A 12B roller chain (pitch 19.05 mm, rollers Ø12.07, 11.7 mm between the inner plates) has to be gripped without being cut, so that it can pull a lift carriage up and down. The part stands on a flat steel plate; from that face, the chain's pitch line lies 19.2 mm out, and a flat keeper closes the space at 27.5 mm. The chain is laid in from the keeper's side. It pulls with up to 4.65 kN along the face, in either direction, and gets a little oil. There are two chains in each machine, which makes 120 pieces a year.

The chain's own rollers are the best thing to hold, so the part is a comb with four roller seats at 19.05 mm pitch, each 12.17 mm wide and open toward the keeper. It is laser-cut from 8 mm S355 and welded along its foot. At 8 mm it slips between the inner plates with 1.8 mm to spare on each side.

The teeth between the seats are 6.9 mm wide. Pitch errors may leave one tooth or end wall with the whole pull. The end wall is the weaker: 4 mm below the pitch line it bears 4,650 x 4 / (8 x 7.9² / 6), or about 220 MPa in bending, so even sharing isn't needed.

The comb is 26 mm high. It rises 6.8 mm past the pitch line, which covers the rollers, and stays 1.5 mm short of the keeper. The end walls, 6.4 mm wide, make it 82.2 mm long.

CAD program (FreeCAD, mm):

```python
"""Chain comb, lying flat as it is cut: its foot, on the plate's face, is at y = 0, and the keeper lies toward +Y."""

import math
import FreeCAD as App
import Part
from FreeCAD import Vector

COLUMN_FRONT = -137
RAIL_SEAT = 2
RAIL_X = COLUMN_FRONT + RAIL_SEAT
BLOCK_H = 60
CARRIAGE_X = RAIL_X - BLOCK_H
CHAIN_PITCH = 19.05
ROLLER = 12.07
SPROCKET_TEETH = 17
SPROCKET_R = CHAIN_PITCH / 2 / math.sin(math.pi / SPROCKET_TEETH)
SHAFT_X = -104
CHAIN_X = SHAFT_X - SPROCKET_R
ANCHOR_T = 20
COMB_L, COMB_H, COMB_T, COMB_SEATS = 4 * CHAIN_PITCH + 6, 26, 8, 4


def slot(d, x, y):
    r = d / 2
    left, right = Vector(x - r, y, 0), Vector(x + r, y, 0)
    top = Vector(0, COMB_H, 0)
    outline = Part.Wire([
        Part.Arc(left, Vector(x, y - r, 0), right).toShape(),
        Part.LineSegment(right, right + top).toShape(),
        Part.LineSegment(right + top, left + top).toShape(),
        Part.LineSegment(left + top, left).toShape(),
    ])
    return Part.Face(outline).extrude(Vector(0, 0, COMB_T))


seats = [(CHAIN_PITCH * (k - (COMB_SEATS - 1) / 2), CHAIN_X - CARRIAGE_X - ANCHOR_T) for k in range(COMB_SEATS)]
p = Part.makeBox(COMB_L, COMB_H, COMB_T, Vector(-COMB_L / 2, 0, 0))
for x, y in seats:
    p = p.cut(slot(ROLLER + 0.1, x, y))

result = p
Part.show(result)
```
